A gear grinder's work carrier is tilted by hand to the helix angle, and this worm turns it through a bronze wheel of 64 teeth, module 3, cut for a right-hand single thread. The worm's axis lies 120 mm from the wheel's. It is driven by a 24.95 mm shaft and runs between two fixed iron bosses of 56 mm diameter, whose faces stand 60 mm to either side of the wheel's axis and take its thrust.

The tilted carrier can pull with about 400 N m while it is being set, and it must stay where the hand leaves it. For grinding it is clamped separately. The gear runs greased, slowly and seldom. We need 60 a year.

The centre distance leaves a pitch diameter of 2 × 120 - 192 = 48 mm. With one thread the lead angle is atan(3/48) = 3.6°, below the friction angle of greased steel on bronze, so the worm locks itself.

The carrier's pull becomes 400 / 0.096 = 4.2 kN along the worm. Plain hubs of 40 mm carry it to the bosses at 4,200 / 766 = 5.5 MPa, so no thrust bearing is needed. Over its hubs the worm is 119.8 mm long, which leaves 0.1 mm at each end. The wheel's tip circle overlaps the threads over 68 mm, so the threaded part is 70 long.

A 6 mm cross pin through one hub, clear of the thread, takes the drive. Its hole is 0.02 mm small to grip.

I turn it from 42CrMo4 bought at 30 HRC: hard enough for hand use against bronze, and nothing distorts afterwards. Bore, hubs and thread are cut in one chucking, so they run true to each other.

CAD program (CadQuery, mm):

```python
"""Swivel worm."""

import math
import cadquery as cq

PIN_GRIP = 0.02
WORM = dict(module=3, d=48, length=70, room=120, shaft=25)  # locks itself, at a lead of 3.6 degrees
CROSS_PIN = (6, 40)
WORM_PIN_X = (WORM["room"] + WORM["length"]) / 4


def stepped(start, *steps, hole=0):
    """A shaft along z from start; each step is (diameter, z where it ends)."""
    outline = [(hole / 2, start)]
    for d, end in steps:
        outline += [(d / 2, outline[-1][1]), (d / 2, end)]
    outline.append((hole / 2, outline[-1][1]))
    return cq.Workplane("XZ").polyline(outline).close().revolve(360, (0, 0, 0), (0, 1, 0))


def worm_groove(body, d, module, depth, mouth, turns):
    """Cuts a right-hand single thread with 20 degree flanks about z; on +x a groove lies at z = 0."""
    lead, slope = math.pi * module, math.tan(math.radians(20))
    top, floor = mouth / 2 + 0.5 * slope, mouth / 2 - depth * slope
    helix = cq.Wire.makeHelix(lead, lead, d / 2)
    turn = (
        cq.Workplane("XZ")
        .polyline([(d / 2 - depth, -floor), (d / 2 + 0.5, -top), (d / 2 + 0.5, top), (d / 2 - depth, floor)])
        .close()
        .sweep(helix, isFrenet=True)
    )
    for k in range(-turns // 2, turns // 2):
        body = body.cut(turn.translate((0, 0, k * lead)))
    return body


m, tip, end = WORM["module"], WORM["d"] + 2 * WORM["module"], WORM["room"] / 2 - 0.1
worm = stepped(
    -end,
    (CROSS_PIN[1], -WORM["length"] / 2),
    (tip, WORM["length"] / 2),
    (CROSS_PIN[1], end),
    hole=WORM["shaft"],
)
worm = worm_groove(worm, tip, m, 2.25 * m, math.pi * m / 2 + 2 * m * math.tan(math.radians(20)) + 0.1, 10)
pin_hole = (
    cq.Workplane("YZ")
    .workplane(offset=-tip / 2)
    .center(0, WORM_PIN_X)
    .circle((CROSS_PIN[0] - PIN_GRIP) / 2)
    .extrude(tip)
)

result = worm.cut(pin_hole)
```
